- Holds a pool robot's turning pump turret at the end of each half turn, by catching the toe of a hinged vane.
- Datum: floor of a well in the deck, at the well's centre, 107 mm from the turret's axis; x points outward.
- Well: 10.2 x 18.2 mm at the floor (x by y), opening 1° a side, about 8 mm deep. Its 2.5 mm floor can be reached from below, and has a 3.2 mm hole in the middle for an ST2.9 x 9.5 mm screw.
- Toe: from x = -0.7 to 7.7 mm. When down, it hangs to 22.9 mm; when released, its lowest point is at 30.3 mm. The vane's axis is at 30 mm, and contact should lie just below it.
- The vane's hub sweeps past inside x = -2 mm, down to 23 mm.
- Load: 0.3 N from the toe, sideways along y.
- Wet, chlorinated, in sun; 120,000 a year.

The toe must slide off this post whenever the vane rises, so low friction matters more than strength. I mould it in acetal copolymer with a UV stabiliser: plain acetal turns brittle in sun, and the homopolymer stands chlorine less well.

The post ends at 29 mm: 1 mm under the vane's axis, 6 mm above the hanging toe's tip, and 1.3 mm below the released toe. It is about 6 mm wide and stands from x = 2.9 to 9.1 mm at the top, clear of the hub and under most of the toe. That puts it partly outside the block, over the deck. Its thickness falls from 4.2 mm at the root to 3.5 mm for draft, ample for 0.3 N.

The block is 9.8 x 17.8 mm at its foot and fills the well, so the well takes the twist and one screw from below is enough. It is hollow, with 1.3 mm walls and a 1.8 mm roof, to avoid sink marks. A ribbed 5.8 mm boss inside takes the thread-forming screw.

CAD program (build123d, mm):

```python
"""Stop. The post that the vane's toe runs against, on a hollow block that sits in the deck.

Heights count from the pool's floor, so the floor of the well is at z = 122.5."""

import math
from build123d import *

DRAFT = 1
FINE_DRAFT = 0.6  # the screw's bore
PILOT = 2.4
VANE_Z = 152.5
STOP_BLOCK = (10, 18)
STOP_Z = (122.5, 131.8)
STOP_TOP = VANE_Z - 1
STOP_THICK = 4.2


def slope(degrees):
    return math.tan(math.radians(degrees))


def outline(corners, inset=0, z=0, plane=Plane.XY):
    """A face with these corners (x, y, radius), counted anticlockwise, moved in by inset."""
    points, arcs = [Vector(x, y) for x, y, *_ in corners], []
    for k, (here, (_, _, radius)) in enumerate(zip(points, corners)):
        come, go = (here - points[k - 1]).normalized(), (points[(k + 1) % len(points)] - here).normalized()
        turn = math.atan2(come.cross(go).Z, come.dot(go))
        inward = Vector(-come.Y - go.Y, come.X + go.X).normalized()
        here += inward * (inset / math.cos(turn / 2)) + Vector(0, 0, z)
        radius = max(radius - math.copysign(1, turn) * inset, 0.5) if radius else 0
        reach, bulge = radius * abs(math.tan(turn / 2)), math.copysign(radius / math.cos(turn / 2) - radius, turn)
        arcs.append((here - come * reach, here + inward * bulge, here + go * reach))
    edges = []
    for arc, following in zip(arcs, arcs[1:] + arcs[:1]):
        if (arc[0] - arc[2]).length > 1e-6:
            edges.append(Edge.make_three_point_arc(*arc))
        edges.append(Edge.make_line(arc[2], following[0]))
    return plane.from_local_coords(Face(Wire(edges)))


def oblong(width, length, radius=0, x=0, y=0):
    return [(x + i * width / 2, y + j * length / 2, radius) for i, j in ((1, -1), (1, 1), (-1, 1), (-1, -1))]


class Pad(BasePartObject):
    """An outline at z0, drawn to z1 with draft: it narrows on the way."""

    def __init__(self, corners, z0, z1, draft=DRAFT, inset=0, plane=Plane.XY, mode=Mode.ADD):
        ends = [outline(corners, inset, z0, plane), outline(corners, inset + abs(z1 - z0) * slope(draft), z1, plane)]
        solid = Solid.make_loft([f.outer_wire() for f in ends], True) if draft else Solid.extrude(ends[0], plane.z_dir * (z1 - z0))
        super().__init__(solid, mode=mode)


class Boss(BasePartObject):
    """A round boss or hole of diameter d at z0, which narrows toward z1."""

    def __init__(self, d, z0, z1, draft=DRAFT, plane=Plane.XY, mode=Mode.ADD):
        start, height = Plane(plane.origin + plane.z_dir * z0, plane.x_dir, plane.z_dir * (z1 - z0)), abs(z1 - z0)
        solid = Solid.make_cone(d / 2, d / 2 - height * slope(draft), height, start) if draft else Solid.make_cylinder(d / 2, height, start)
        super().__init__(solid, mode=mode)


ALONG_Y = Plane.XZ  # sketches in x, z; their normal is -y

low, high = STOP_Z
with BuildPart() as stop:
    Pad(oblong(*STOP_BLOCK, 1), low, high, -DRAFT, 0.1)
    Pad(oblong(*STOP_BLOCK, 2), low, high - 1.8, DRAFT, 1.4, mode=Mode.SUBTRACT)
    Boss(5.8, high - 1, low)
    Pad(oblong(8, 1.2), high - 1, low + 1, 0)
    Boss(PILOT, low, high - 1.2, FINE_DRAFT, mode=Mode.SUBTRACT)
    with BuildPart():
        Pad([(-4, high - 1, 0), (9.5, high - 1, 0), (9.1, STOP_TOP, 1.5), (2.9, STOP_TOP, 1.5), (2.5, high + 2.5, 5), (-4, high, 0)], -10, 10, 0, plane=ALONG_Y)
        Pad(oblong(40, STOP_THICK), high - 1, STOP_TOP + 1, mode=Mode.INTERSECT)

result = stop.part
```
